Where a 3 mm optical cable leaves its plug, it may not bend tighter than 30 mm radius, whichever way it is pulled. The housing holds the part in a cross slot centred 1.75 mm inside its rear face, 8.8 wide and 6.5 high, narrowing from 1.5 at mid-height to 1.2 at top and bottom, with an exit hole of 5.6. Inside, a metal ring of 3.75 diameter surrounds the cable to 6.6 behind the rear face. The part may reach 45 behind that face, between two handle rails that are 15 apart; 200,000 are wanted a year.

Support should fade gradually from stiff housing to free cable. I mould a sleeve in TPE, 5.6 across where it leaves the housing, which tapers from 16 mm behind the rear face to 4 mm at its end, 37.5 behind. Its collar, 8 x 6 and 1.3 thick, is a little thicker than the slot's narrow ends, so the closing housing pinches it and it can't rattle.

Eleven pairs of slots, 0.7 wide, let the taper flex. They lie by turns upright and flat, so it bends in both planes, and their pitch falls from 2.5 to about 1.5 toward the tip, where it should be softest. Webs 1.4 wide remain between the slots of a pair and keep the sleeve in one piece. The cable's pull isn't theirs to carry, as the last two have only 1.6 mm² of TPE between them; the metal ring, crimped on the cable, takes it. Two core pins form the bore, 3.75 over the ring and 3 over the cable. The bend radius under a side pull is to be tested.

The model, in CadQuery:

```python
"""Boot. x runs along the cable's axis from the plug's tip; the housing's rear face is at x = LENGTH."""

import cadquery as cq

LENGTH = 71
WALL = 1
PLAY = 0.1
SLOT_L = 1.5
COLLAR_X = LENGTH - WALL - SLOT_L / 2
CABLE_D, BOOT_D, TAPER_X, BOOT_END = 3, 5.6, 87, 108.5
BOOT_TIP_D = 4
BOOT_SLOTS, SLOT_PITCH, SLOT_CLOSER, SLOT_W, BOOT_WEB = 11, 2.5, 0.11, 0.7, 1.4  # the slots close up toward the tip
COLLAR_W, COLLAR_H, COLLAR_R, COLLAR_T = 8, 6, 1, 1.3
NECK_D = 3.75
RING_L = 9
RING_X = COLLAR_X - COLLAR_T / 2
RING_SEAT_END = RING_X + RING_L + 2 * PLAY

boot = (
    cq.Workplane("XY")
    .polyline([(RING_X, 0), (BOOT_END, 0), (BOOT_END, BOOT_TIP_D / 2), (TAPER_X, BOOT_D / 2), (RING_X, BOOT_D / 2)])
    .close()
    .revolve(360, (0, 0, 0), (1, 0, 0))
)
collar = (
    cq.Workplane("YZ")
    .workplane(offset=RING_X)
    .rect(COLLAR_W, COLLAR_H)
    .extrude(COLLAR_T)
    .edges("|X")
    .fillet(COLLAR_R)
)
boot = boot.union(collar)
for d, end in ((NECK_D, RING_SEAT_END), (CABLE_D, BOOT_END)):
    boot = boot.cut(cq.Workplane("YZ").circle(d / 2).extrude(end))

# Pairs of slots, by turns upright and flat, let it bend both ways
for k in range(BOOT_SLOTS):
    x = TAPER_X + k * (SLOT_PITCH - SLOT_CLOSER * (k - 1) / 2)
    slots = (
        cq.Workplane("XY", origin=(x, 0, 0))
        .transformed(rotate=(90 * k, 0, 0))
        .rarray(1, BOOT_D + BOOT_WEB, 1, 2)
        .box(SLOT_W, BOOT_D, BOOT_D)
    )
    boot = boot.cut(slots)

result = boot
```
